The tool's hose sweeps over a robot's wrist, and a frame keeps it off the joint. One half of the frame swings with the tool; this is the fixed half. Datum, mm: tilt axis X (right), roll axis Y (rearward), Z up.

- Wrist housing: two seats with M6 threads at X ±36, Y 196, Z 67. Its cheek rises to Z 64.
- Drum about the tilt axis: radius 110, X −114 to −41. Left of it a dome narrows away from radius 92.
- The swinging half sweeps a radius of 138 about the tilt axis, right of X −38.
- The tool's round foot, radius 97, tilts back over the wrist. At the end of its travel its rim comes down to Z 57 at X 0, Y 159, and to Z 81 at X −79, Y 125.
- The frame must cover the rear edge and reach round the drum on the left, to about X −150.
- The hose may press anywhere with 380 N.
- 100 a year.

Everything lies at one height, so a flat plate will do: 5052-H32, 12 mm thick, cut by laser, with its edges rounded and its two screw holes drilled afterwards.

A 27 mm bar runs across the back over both seats. On the right a short leg stops at Y 160. At Z 67 that is 173 mm from the tilt axis, well outside the swinging half. On the left a leg 29 mm wide runs forward to Y 98, 11 mm short of the drum at this height. Its inner edge, at X −79, lets the tool's foot pass with about 2.3 mm to spare. A hook then leads on past the drum to X −158, where the dome is smaller. All outer corners are rounded in plan. The edges along both faces have a 2 mm radius, all round the outline, for the hose would chafe on square ones. The holes are plain, so the heads of M6 cap screws would stand 6 mm proud in the hose's way: the plate goes on with domed button-head screws, ISO 7380 M6 × 20, whose heads are 3.3 mm high.

The worst push is on the hook's tip. At the left screw hole it bends the bar with 380 × 0.122 = 46 N m, on (27 − 6.6) × 12² / 6 = 490 mm³: 95 MPa. The rounded edges leave 472 mm³, and make it 98 MPa. With the twist added it stays under the alloy's yield of about 190.

The model, in CadQuery:

```python
"""Neck guard."""

import cadquery as cq

CLEAR = {3: 3.4, 4: 4.5, 5: 5.5, 6: 6.6, 8: 9, 10: 11, 12: 13.5, 16: 17.5, 20: 22}

NECK_GUARD_Z, NECK_GUARD_THICK, NECK_GUARD_SCREWS = 67, 12, [(-36, 196), (36, 196)]
NECK_GUARD_EDGE = 2  # the radius along both faces, so that the hose doesn't chafe
NECK_GUARD = [(108, 208, 8), (-108, 208, 10), (-108, 122, 10), (-158, 84, 10), (-150, 66, 6), (-122, 98, 6), (-79, 98, 6), (-79, 166, 10), (-52, 181, 10), (70, 181, 10), (84, 160, 6), (108, 160, 8)]


def make_neck_guard():
    plate = (
        cq.Workplane("XY", origin=(0, 0, NECK_GUARD_Z))
        .polyline([corner[:2] for corner in NECK_GUARD])
        .close()
        .extrude(NECK_GUARD_THICK)
    )
    for u, v, radius in NECK_GUARD:
        corner = cq.selectors.NearestToPointSelector((u, v, NECK_GUARD_Z + NECK_GUARD_THICK / 2))
        plate = plate.edges("|Z").edges(corner).fillet(radius)
    plate = plate.faces("|Z").edges().fillet(NECK_GUARD_EDGE)

    # for button heads, ISO 7380 M6x20, which stand low under the hose
    return (
        plate.faces(">Z")
        .workplane(origin=(0, 0, 0))
        .pushPoints(NECK_GUARD_SCREWS)
        .hole(CLEAR[6])
    )


result = make_neck_guard()
```
